- Raised operator's panel on the front cover of an indoor circuit breaker, with 220 V wiring behind it, so it must not feed a flame.
- Datum: its centre on the cover's face; x right, y up.
- Cover: 588 × 441 mm, with an opening behind the panel from x −165 to 165 and y −165 to 186. A 34 mm hole round the crank's axis widens it there to x 178.
- Two push buttons, 38 × 36 mm and 9.5 mm deep, at (±70, 0). Each moves 7.5 mm on an 8 mm stem, against a coil spring 16 mm across.
- A hand crank enters at (161, −67.5) and reaches a socket whose mouth lies 7.2 mm behind the cover's face. Fingers must not reach the chain beside it.
- Flags show at (0, 136) and (111, 136), a counter at (0, 79), each behind a clear pane of 46 × 36 × 1 mm.
- Labels need flat, protected fields.
- Yearly need: 1,000.

Buttons, windows, crank guide and label fields all sit on one face, which suits a single moulding in flame-retardant ABS. It measures 374 × 432 mm and stands 18.5 mm off the cover, with a 3 mm wall and 2° of draft on its sides. The crank's well reaches 5.5 mm behind the cover's face, which makes the moulding 24 mm deep overall.

Each button has a well 17 mm deep. With a 9.5 mm button that leaves the 7.5 mm stroke, and the well's floor guides the stem in an 8.2 mm hole.

The crank's well is a tapered tube, 27 mm wide at the mouth and 23 mm deep. It ends 1.7 mm short of the socket, so it leads the crank in and closes the way to the chain.

Flag openings of 36 × 26 mm leave the panes a 5 mm border for glue. Ribs 7 mm high run between wells and panes. At 1.4 mm they are under half the 3 mm wall, and 56% of the 2.5 mm that is left where fields are sunk into the face. Both keep within the 60% that is usual in ABS to avoid sink marks. Six screw bosses stand at x ±176, where there is still cover behind them. A 1 mm rim protects the labels.

The model, in build123d:

```python
"""Fascia."""

from math import cos, radians, sin
from build123d import *

UP = (Align.CENTER, Align.CENTER, Align.MIN)
CUT = Mode.SUBTRACT
ORIGIN = Vector(0, 0)


def polar(r, angle, centre=ORIGIN):
    return centre + Vector(r * cos(radians(angle)), r * sin(radians(angle)))


FASCIA, FASCIA_Z, FASCIA_DEEP, FASCIA_WALL = (374, 432), 225, 17.5, 3
FIELD, RIM_H, HEADLINE, PLATE_FIELD = (358, 416), 1, 177, (-93, -100)  # inside the raised rim; the edges of its two label fields
FASCIA_GROOVES, MIDDLE_STRIP, WINDOW_PLATES = (51, 90), 26, [(69, 91), (116, 156)]
FASCIA_RIBS, RIB_T, RIB_H = ((-140, -36, 36, 140), (-150, -40, 40, 175)), 1.4, 7
CRANK_WELL, CRANK_WELL_D = 23, 27
FASCIA_SCREWS = [(x, z) for x in (-176, 176) for z in (-190, 0, 190)]
FLAG_WINDOWS, FLAG_WINDOW = [(0, 361), (-111, 361)], (36, 26)
COUNTER_WINDOW = (0, 304)
BUTTON_X, BUTTON, BUTTON_WELL, BUTTON_CAP = 70, (38, 36), 17, 2.5
CAM = Vector(240, 268)
CHAIN_CENTRES = 142.3
CHAIN_ANGLE = -81
OUTPUT = polar(CHAIN_CENTRES, CHAIN_ANGLE, CAM)
WORM_X = -161
WORM_MODULE = 1.5
WORM_TEETH = 28
WORM_D = 18
WORM_RISE = (WORM_MODULE * WORM_TEETH + WORM_D) / 2


def shape(*corners):
    """A closed outline through corners (x, y) or (x, y, radius)."""
    points = [tuple(c)[:2] for c in corners]
    area = sum(a[0] * b[1] - b[0] * a[1] for a, b in zip(points, points[1:] + points[:1]))
    with BuildSketch(mode=Mode.PRIVATE) as outline:
        Polygon(*(points if area > 0 else points[::-1]), align=None)
        for x, y, radius in [c for c in map(tuple, corners) if len(c) == 3 and c[2]]:
            fillet(outline.vertices().sort_by_distance((x, y, 0))[0], radius)
    return outline.sketch


def oblong(x0, x1, y0, y1, radius=0):
    return shape((x0, y0, radius), (x1, y0, radius), (x1, y1, radius), (x0, y1, radius))


def facing(point, way):
    """A place whose z points the given way."""
    return Location(Plane(origin=point, z_dir=way))


def drill(d, depth, way, *mouths):
    """Holes in the part at hand, from each mouth along way."""
    with Locations(*[facing(mouth, way) for mouth in mouths]):
        Cylinder(d / 2, depth, align=UP, mode=CUT)


def cored(d, depth, way, *mouths):
    """Moulded pilot holes, which narrow from d with the draft of their pins."""
    with Locations(*[facing(mouth, way) for mouth in mouths]):
        Cone(d / 2, d / 2 - depth / 100, depth, align=UP, mode=CUT)


Z = Vector(0, 0, 1)


def on_panel(x, z):
    return -x, z - FASCIA_Z


inside, (half, top) = FASCIA_DEEP - FASCIA_WALL, (size / 2 for size in FIELD)
buttons, crank = [(x, 0) for x in (-BUTTON_X, BUTTON_X)], on_panel(WORM_X, OUTPUT.Y + WORM_RISE)
with BuildPart() as fascia:
    with BuildSketch():
        RectangleRounded(*FASCIA, 5)
    extrude(amount=FASCIA_DEEP + RIM_H, taper=2)
    fillet(fascia.edges().group_by(Axis.Z)[-1], 3.5)
    with BuildSketch(Plane.XY.offset(FASCIA_DEEP + RIM_H)):
        RectangleRounded(FIELD[0] + 2 * RIM_H, FIELD[1] + 2 * RIM_H, 1.5)
    extrude(amount=-RIM_H, taper=30, mode=CUT)
    with BuildSketch():
        RectangleRounded(FASCIA[0] - 2 * FASCIA_WALL, FASCIA[1] - 2 * FASCIA_WALL, 2.5)
    extrude(amount=inside + RIM_H, taper=2, mode=CUT)
    fillet(fascia.edges(Select.LAST).group_by(Axis.Z)[-1], 0.8)
    with BuildSketch(Plane.XY.offset(inside + RIM_H)):  # the wall follows the sunk field
        RectangleRounded(FIELD[0] + 2 * FASCIA_WALL, FIELD[1] + 2 * FASCIA_WALL, 3)
    extrude(amount=-RIM_H, taper=30)
    with BuildSketch(Plane.XY.offset(inside)):  # stiffening ribs
        with Locations(*[(x, 0) for x in FASCIA_RIBS[0]]):
            Rectangle(RIB_T, FASCIA[1] - 2 * FASCIA_WALL)
    extrude(amount=-RIB_H, taper=1)
    with BuildSketch(Plane.XY.offset(inside)):
        with Locations(*[(0, y) for y in FASCIA_RIBS[1]]):
            Rectangle(FASCIA[0] - 2 * FASCIA_WALL, RIB_T)
    extrude(amount=-RIB_H, taper=1)
    with BuildSketch(Plane.XY.offset(inside)):  # screw bosses
        with Locations(*FASCIA_SCREWS):
            Circle(3.8)
    extrude(amount=-inside, taper=1)
    cored(2.8, inside, Z, *FASCIA_SCREWS)
    with BuildSketch(Plane.XY.offset(inside)):  # wells of the buttons
        with Locations(*buttons):
            RectangleRounded(BUTTON[0] + 5, BUTTON[1] + 5, 3)
    extrude(amount=FASCIA_WALL - BUTTON_WELL - BUTTON_CAP, taper=1)
    for wall, mode in ((2, Mode.ADD), (0, CUT)):  # this well leads the hand crank to the worm, and keeps fingers from the chain
        with BuildSketch(Plane.XY.offset(FASCIA_DEEP)):
            with Locations(crank):
                Circle(CRANK_WELL_D / 2 + wall)
        extrude(amount=-CRANK_WELL, taper=3, mode=mode)
    with BuildSketch(Plane.XY.offset(FASCIA_DEEP)):
        with Locations(*buttons):
            RectangleRounded(BUTTON[0] + 1, BUTTON[1] + 1, 1.5)
        with Locations(*[on_panel(*p) for p in FLAG_WINDOWS]):
            RectangleRounded(*FLAG_WINDOW, 1)
        with Locations(on_panel(*COUNTER_WINDOW)):
            RectangleRounded(22, 10, 1)
    extrude(amount=-BUTTON_WELL, taper=1, mode=CUT)
    drill(8.2, 8, Z, *[(x, y, -5) for x, y in buttons])
    with BuildSketch(Plane.XY.offset(FASCIA_DEEP)):  # sunk fields for the labels, fine grooves, and a sunk strip round the window plates
        add([oblong(-half, half, HEADLINE, top, 1), oblong(-half, PLATE_FIELD[0], -top, PLATE_FIELD[1], 1), oblong(-MIDDLE_STRIP, MIDDLE_STRIP, -top, HEADLINE)])
        add([oblong(side * x - 0.8, side * x + 0.8, -top, HEADLINE) for x in FASCIA_GROOVES for side in (-1, 1)])
        add([oblong(2 - MIDDLE_STRIP, MIDDLE_STRIP - 2, *span, 1) for span in WINDOW_PLATES], mode=CUT)
    extrude(amount=-0.5, mode=CUT)

result = fascia.part
```
